- Tray that carries an oven's power electrics, about 0.5 kg, and is fitted with them before it goes into the cabinet.
- Datum, mm: x right from the cabinet's centre, y back from its front, z from the floor.
- Bay: walls at x 96.5 and 333.5, rear cover at y 667.5.
- Left support: a ledge at z 138, screw points x 117, y 430 and 640. Right wall: screws at y 427 and 603, z 150. The screws at ledge, wall, contactor rail and relay are ST4.2 tapping screws.
- Units stand at z 140, screws at (x, y): contactor rail (227, 500), (303, 500); relay (166.2, 590), (213.8, 590); power supply (160, 470.5), (160, 509.5). The supply's M3 x 4 screws may enter it by 2 mm at most.
- The relay sheds 10 A x 1.2 V = 12 W through its base.
- M20 cord gland, facing rearward through a 34 mm hole in the rear cover: x 285, z 195. Earth stud: M4, pressed in, (305, 440).
- 300 trays a year.

The relay decides the material: its 12 W must spread into the tray, so the tray is aluminium and serves as heat sink. The floor is 235 x 265 mm, about 0.125 m² over both faces. At 5 W/m²K, fair for bare metal in still air, that means 12 / (5 x 0.125) = 19 K mean rise.

It is laser cut and folded from 2 mm 5052 and left bare, so the earth stud touches metal. The 2 mm floor also suits the power supply: a 4 mm screw through it enters the unit by just 2 mm.

The side flanges are 22 mm high. The right one takes the wall's screws. The rear one rises 82 mm, because the gland's centre is 55 mm above the floor, and leaves 25 mm above that centre. It stands 2.5 mm short of the rear cover.

The tray is 2 mm narrower than the bay. Slots over the left ledge give 2 mm either way, so the right flange can be drawn tight to its wall before the left screws are tightened.

The part in OpenSCAD (millimetres):

```openscad
// Chassis.

$fn = 96;
eps = 0.01;

HALF = 335;
DEPTH_OF_CUT = 30;
T = 1.5;
INSIDE = HALF - T;
FLANGE = 22;
PILOT = 3.3;
CLEAR = 4.8;
BAY_X = 92;
WALL_X = BAY_X + 2 * T;  // far face of the bay's left wall, which is T thick
CHASSIS_Z = 140;
CHASSIS_T = 2;
CHASSIS_Y = [400, 665];
CHASSIS_PLAY = 2;

CONTACTOR = [265, 500, CHASSIS_Z];
RELAY = [190, 590, CHASSIS_Z];
SUPPLY = [160, 490, CHASSIS_Z];
GLAND = [285, CHASSIS_Y[1], CHASSIS_Z + 55];
CHASSIS_STUD = [305, 440, CHASSIS_Z];

TRAY_X = [WALL_X + T + CHASSIS_PLAY, INSIDE];
BOTTOM = CHASSIS_Z - CHASSIS_T;
SIDE_LEG = 20 + CHASSIS_T;
BACK_LEG = 82;
BEND = 2 * CHASSIS_T;  // outside radius; the inside radius is the sheet's thickness
LAP_GAP = 0.2;

// Holes under fasteners
module holes(places, d, turn = [0, 0, 0]) {
    for (p = places)
        translate(p) rotate(turn) cylinder(d = d, h = DEPTH_OF_CUT, center = true);
}

function arc(r, from, to, steps = 24) =
    [for (i = [0 : steps])
        let (a = from + (to - from) * i / steps)
        [-BEND + r * cos(a), BEND + r * sin(a)]];

// Bent edge along z, its outer corner at the origin; above the bend,
// the wall runs past the ends by `low` and `high`
module flange(leg, length, low = 0, high = 0, t = CHASSIS_T) {
    linear_extrude(length)
        polygon(concat(
            [[-3 * t, 0]],
            arc(BEND, 270, 360),
            [[0, leg], [-t, leg]],
            arc(BEND - t, 360, 270),
            [[-3 * t, t]]));
    translate([-t, BEND, -low])
        cube([t, leg - BEND, length + low + high]);
}

module sheet() {
    width = TRAY_X[1] - TRAY_X[0] - 2 * BEND;
    depth = CHASSIS_Y[1] - CHASSIS_Y[0] - BEND;

    translate([TRAY_X[0] + BEND, CHASSIS_Y[0], BOTTOM])
        cube([width, depth, CHASSIS_T]);

    // back
    lap = BEND - CHASSIS_T - LAP_GAP;
    translate([TRAY_X[0] + BEND, CHASSIS_Y[1], BOTTOM])
        rotate([90, 0, 90]) flange(BACK_LEG, width, lap, lap);

    // closed corners: the side flanges lap the back one's edges
    translate([TRAY_X[0], CHASSIS_Y[1] - BEND, BOTTOM])
        mirror([1, 0, 0]) rotate([90, 0, 0]) flange(SIDE_LEG, depth, low = BEND);
    translate([TRAY_X[1], CHASSIS_Y[1] - BEND, BOTTOM])
        rotate([90, 0, 0]) flange(SIDE_LEG, depth, low = BEND);
}

module tray() {
    difference() {
        sheet();

        // right side
        holes([for (y = [427, 603]) [HALF, y, CHASSIS_Z + 10]], PILOT, [0, 90, 0]);

        // electrics
        holes([for (s = [-1, 1]) CONTACTOR + [s * 38, 0, 1]], PILOT);
        holes([for (s = [-1, 1]) RELAY + [s * 23.8, 0, 3]], PILOT);

        // chassis
        for (y = [430, 640])
            hull()
                for (s = [-1, 1])
                    translate([WALL_X + FLANGE + s * CHASSIS_PLAY, y, BOTTOM - eps])
                        cylinder(d = CLEAR, h = CHASSIS_T + 2 * eps);

        // they may enter the supply's base 2 at most
        holes([for (s = [-1, 1]) SUPPLY + [0, s * 19.5, -CHASSIS_T]], 3.4);

        holes([CHASSIS_STUD], 4);
        holes([GLAND], 20.2, [90, 0, 0]);
    }
}

tray();
```
